This is the threaded socket inside a toddler's soft hand, which turns on a steel stud. Polyurethane is cast round it as a liquid, which must not reach the thread.

Measure from the socket's mouth. The stud is 1/2-20, with full thread to 9.5 mm, then a plain 11 mm pilot from 10.4 mm; its tip is at 16.9 mm. Half a turn further in, it must stop. An O-ring, 10.69 × 3.53 mm, rides on the pilot with about a fifth of its cord squeezed, and must stay in the socket when the stud is out.

Room: 28 mm diameter for the first 16 mm, then 21 mm diameter to 21 mm deep. Mass: 13 g at most. The hand pulls with 70 N and twists with 0.5 N m, or 4 N m when the stud is tightened. It is washed and boiled. We need 300 a year.

The liquid casting decides the form: a blind cup, closed by a 1.5 mm floor. Steel would weigh about 30 g, so it is aluminium 6061-T6, turned from bar with the flutes between its ribs milled.

The thread is 10.5 mm long and runs out into the ring's gland, 16.7 mm across and 4.5 mm wide. Over an 11 mm pilot that leaves 2.85 mm for a 3.53 mm cord, a 19% squeeze. On both sides of the gland the bore narrows to 11.5 mm, which shuts the ring in. The floor lies 17.5 mm deep, 0.6 mm beyond the stud's tip: half a turn of thread.

Outside, the barrel is 19 mm. A 25 mm flange takes the pull: 70 N on 207 mm² is 0.34 MPa. Six ribs, 3 mm high and 10 mm long, take 0.5 N m with 0.25 MPa on their flanks. At 4 N m it relies on the primed bond, at about 0.2 MPa.

The model, in build123d:

```python
"""Socket."""

from build123d import *

THREAD_D, PITCH = 12.7, 1.27
STUD_OUT = 8  # five threads in the wrist unit
WRIST_TURN = 180  # each way
END_PLAY = PITCH * WRIST_TURN / 360  # between the stud's tip and the socket's floor
STUD_LENGTH = 25.4
RECESS_DEPTH = 0.5
SOCKET_Z = STUD_OUT + RECESS_DEPTH
BORE_DEPTH = STUD_LENGTH - SOCKET_Z + END_PLAY
THREAD_LENGTH, MINOR_D = 10.5, 11.5  # class 2B; the bore runs on to the floor at the minor diameter
GLAND_D, GLAND_W = 16.7, 4.5  # AS568 rod gland
BARREL_D, FLOOR_T = 19, 1.5
FLANGE_D, FLANGE_AT, FLANGE_T = 25, 12, 2  # low enough to leave 5 of elastomer under the palm
RIBS, RIB_T, RIB_FILLET, NECK = 6, 3, 2.5, 2
BORE_CHAMFER, CROWN_CHAMFER, EDGE_BREAK, FLANGE_FILLET = 0.3, 2.5, 0.4, 0.5
SOCKET_LENGTH = BORE_DEPTH + FLOOR_T


def socket_blank():
    """The outside of the socket."""
    with BuildPart() as blank:
        with BuildSketch(Plane.XZ) as profile:
            Rectangle(BARREL_D / 2, SOCKET_LENGTH, align=Align.MIN)
            chamfer(profile.vertices().group_by(Axis.X)[-1].sort_by(Axis.Y)[-1], CROWN_CHAMFER)
            with Locations((0, NECK)):
                Rectangle(FLANGE_D / 2, FLANGE_AT + FLANGE_T - NECK, align=Align.MIN)
            chamfer(profile.vertices().group_by(Axis.X)[-1], EDGE_BREAK)
            roots = [(BARREL_D / 2, NECK), (BARREL_D / 2, FLANGE_AT + FLANGE_T)]
            fillet([v for v in profile.vertices() if (v.X, v.Y) in roots], FLANGE_FILLET)
        revolve(axis=Axis.Z)
        with BuildSketch() as flutes:
            Circle(FLANGE_D)
            Circle(BARREL_D / 2, mode=Mode.SUBTRACT)
            with PolarLocations(FLANGE_D, RIBS):
                Rectangle(2 * FLANGE_D, RIB_T, mode=Mode.SUBTRACT)
            fillet([v for v in flutes.vertices() if Vector(v).length < FLANGE_D / 2], RIB_FILLET)
        extrude(amount=FLANGE_AT, mode=Mode.SUBTRACT)
    return blank.part


with BuildPart() as socket:
    add(socket_blank())
    with BuildSketch(Plane.XZ):
        Rectangle(MINOR_D / 2, BORE_DEPTH, align=Align.MIN)
        Rectangle(THREAD_D / 2, THREAD_LENGTH, align=Align.MIN)
        with Locations((0, THREAD_LENGTH)):
            Rectangle(GLAND_D / 2, GLAND_W, align=Align.MIN)
    revolve(axis=Axis.Z, mode=Mode.SUBTRACT)
    rims = socket.edges().filter_by(GeomType.CIRCLE).filter_by(lambda edge: edge.is_closed and MINOR_D <= round(2 * edge.radius, 3) <= THREAD_D)
    chamfer(rims.filter_by_position(Axis.Z, 0, THREAD_LENGTH + GLAND_W), BORE_CHAMFER)

result = socket.part
```
